On a turntable outdoors, a belt drive must be kept from rain and grit. Datum: the turning axis, on the turntable's top. A pulley with its belt, 39 mm in radius, turns there between 6 and 18 mm up; the belt runs to a small pulley at y = 125. A fixed 14 mm cable tube rises on the axis, sealed by a 14 × 22 × 4 lip seal. Motors lie overhead, 26 mm up and 50 mm wide, beyond y = 52 and y = -52, and the cover must lift off past them. From y = 44 to its open end at y = 158, a separate lid slides in from the side. M4 threads wait at x = ±41, y = -39 and 100. Five a year.

The overhead motor shapes this cover. A full hood would be trapped under it, so the roof stops at y = 44, and only two side walls run on to y = 158. They stand 88 mm apart inside, so they rise on either side of the 50 mm motor.

The hood, the long walls, the screw posts and the seal's seat make an awkward shape to mill, and five a year won't pay for a mould. Printed in PA12 powder it is one piece, with 3 mm walls and a 2.5 mm roof.

At 23 mm high it clears the pulley by 2.5 mm inside and the motor by 3 mm outside. A ledge under the roof's edge lets the lid lap it, so water has no straight way in. The seal presses into a raised ring with a 21.7 mm bore. Four posts of 10 mm carry the screw load down to the turntable, so the roof isn't squeezed.

CAD program (FreeCAD, mm):

```python
"""Belt cover. A hood over the large pulley, with the cable tube's seal, and two walls that lift past the shoulder motor."""

import FreeCAD as App
import Part
from FreeCAD import Vector

CLEAR = {3: 3.4, 4: 4.5, 5: 5.5, 6: 6.6, 8: 9, 10: 11}


def block(x, y, z, r=0):
    """A box between limits, its upright corners at the low y end rounded to r."""
    box = Part.makeBox(x[1] - x[0], y[1] - y[0], z[1] - z[0], Vector(x[0], y[0], z[0]))
    if not r:
        return box
    middle = (z[0] + z[1]) / 2
    corners = [e for e in box.Edges
               if abs(e.CenterOfMass.y - y[0]) < 0.01 and abs(e.CenterOfMass.z - middle) < 0.01]
    return box.makeFillet(r, corners)


def rod(d, start, end, x=0, y=0):
    """An upright cylinder between two heights."""
    return Part.makeCylinder(d / 2, end - start, Vector(x, y, start))


BELT_COVER_SCREWS = [(x, y) for x in (-41, 41) for y in (-39, 100)]
TUBE_SEAL, COVER_H, COVER_ROOF, LID_SEAM, COVER_END = (14, 22, 4), 23, 2.5, 44, 158

eaves = COVER_H - COVER_ROOF
cover = block((-47, 47), (-45, COVER_END), (0, COVER_H), 8)
cover = cover.cut(block((-44, 44), (-42, COVER_END), (0, eaves), 5))
posts = [rod(10, 0, eaves, x, y) for x, y in BELT_COVER_SCREWS]
ledge = block((-44, 44), (LID_SEAM - 3, LID_SEAM + 6), (eaves - 2, eaves))  # the lid laps this ledge
cover = cover.multiFuse(posts + [ledge]).removeSplitter()
cover = cover.cut(block((-50, 50), (LID_SEAM, COVER_END), (eaves, COVER_H)))
for x, y in BELT_COVER_SCREWS:
    cover = cover.cut(rod(CLEAR[4], 0, COVER_H, x, y))
cover = cover.fuse(rod(TUBE_SEAL[1] + 6, COVER_H, COVER_H + TUBE_SEAL[2]))
cover = cover.cut(rod(TUBE_SEAL[1] - 0.3, COVER_H, COVER_H + TUBE_SEAL[2]))
cover = cover.cut(rod(16, 0, COVER_H))

result = cover.removeSplitter()
Part.show(result)
```
